- Carries two lamps on a crawler's camera so that they point straight ahead, along the camera's axis. The lens pans and turns in front of them; the lamps do not follow it.
- Datum: camera axis, in the plane of the lamps' rear shoulders; distances run rearwards.
- Camera body: 66 mm in diameter, smooth. The bridge slides on from behind.
- Lamp tails: 26 mm in diameter, running rearwards from the shoulders. Their axes are 46 mm to each side and 32 mm above the camera's.
- One link of the lift passes below, 9 to 18 mm left of the middle. When folded, its top edge is 39 mm under the axis at the datum and rises 0.14 mm for each mm rearwards.
- Each lamp weighs about 0.2 kg and must be replaceable singly. The camera's clamp stands 0.5 mm ahead of the lamps' fronts and partly covers them, so lamps go in and out with the bridge off the camera.
- Knocks, grit and standing water.
- One per camera, 120 a year.

The lamps must stay parallel to the camera's axis, so one flat plate holds all three in parallel bores made in one set-up. It is milled from 6061, 12 mm thick, which gives each 26 mm tail enough length to sit straight.

The bores are 0.06 mm over size and slide on by hand. Each has its own M4 set screw from above. Once the bridge is slid back off the camera, one lamp can be pulled without touching the other. The lamps' shoulders stop against the front face and set their depth.

Walls are 5 mm round the camera and the lamps. The link below decides the first: at the rear face its edge is 37.4 mm under the axis, and a 38 mm outer radius, which reaches only 36.9 mm down at 9 mm off the middle, clears it by about 0.4 mm. A thicker ring would touch when the lift folds.

Above the camera the plate rises to a flat at 42 mm, which gives the middle set screw 9 mm of metal. The inner corners have 6.5 mm radii for the cutter.

The part in CadQuery (millimetres):

```python
"""Lamp bridge."""

import cadquery as cq

SIDES = (-1, 1)  # left, right
LEAD_IN = 0.5
BLEND = 6.5
BODY_R = 33
MOUNT_T = 12
MOUNT_R = 38
LAMP_X = 46
LAMP_Y = 32
LAMP_TAIL_R = 13
LAMP_EYE = 18
BRIDGE_TOP = 42

LAMPS = [(s * LAMP_X, LAMP_Y) for s in SIDES]
BRIDGE_SCREWS = [(0, BRIDGE_TOP, BODY_R), *[(s * LAMP_X, LAMP_Y + LAMP_EYE, LAMP_Y + LAMP_TAIL_R) for s in SIDES]]  # x, outside, what the tip bears on


def is_blended(edge):
    """The inner corners where the web meets the mount and the lamp eyes."""
    y = edge.Center().y
    return abs(y - BRIDGE_TOP) < 0.01 or (-14 < y < LAMP_Y - 14 and abs(y) > 0.01)


bridge = (
    cq.Workplane("XY")
    .circle(MOUNT_R)
    .extrude(MOUNT_T)
    .pushPoints(LAMPS)
    .circle(LAMP_EYE)
    .extrude(MOUNT_T)
    .polyline([(-LAMP_X, BRIDGE_TOP), (-LAMP_X, LAMP_Y - 14), (-BODY_R, -14), (BODY_R, -14), (LAMP_X, LAMP_Y - 14), (LAMP_X, BRIDGE_TOP)])
    .close()
    .extrude(MOUNT_T)
    .edges("|Z")
    .filter(is_blended)
    .fillet(BLEND)
)

# seats for the body and the lamps, with a lead-in at the bottom
bridge = (
    bridge.pushPoints([(0, 0)])
    .circle(BODY_R + 0.03)
    .cutThruAll()
    .pushPoints(LAMPS)
    .circle(LAMP_TAIL_R + 0.03)
    .cutThruAll()
    .faces("<Z")
    .edges("%CIRCLE")
    .filter(lambda e: e.IsClosed())
    .chamfer(LEAD_IN)
)

# M4 clamping screws
for x, top, tip in BRIDGE_SCREWS:
    screw = cq.Workplane("XZ", origin=(x, top, MOUNT_T / 2)).circle(4 / 2).extrude(top - tip + 0.5)
    bridge = bridge.cut(screw)

result = bridge
```
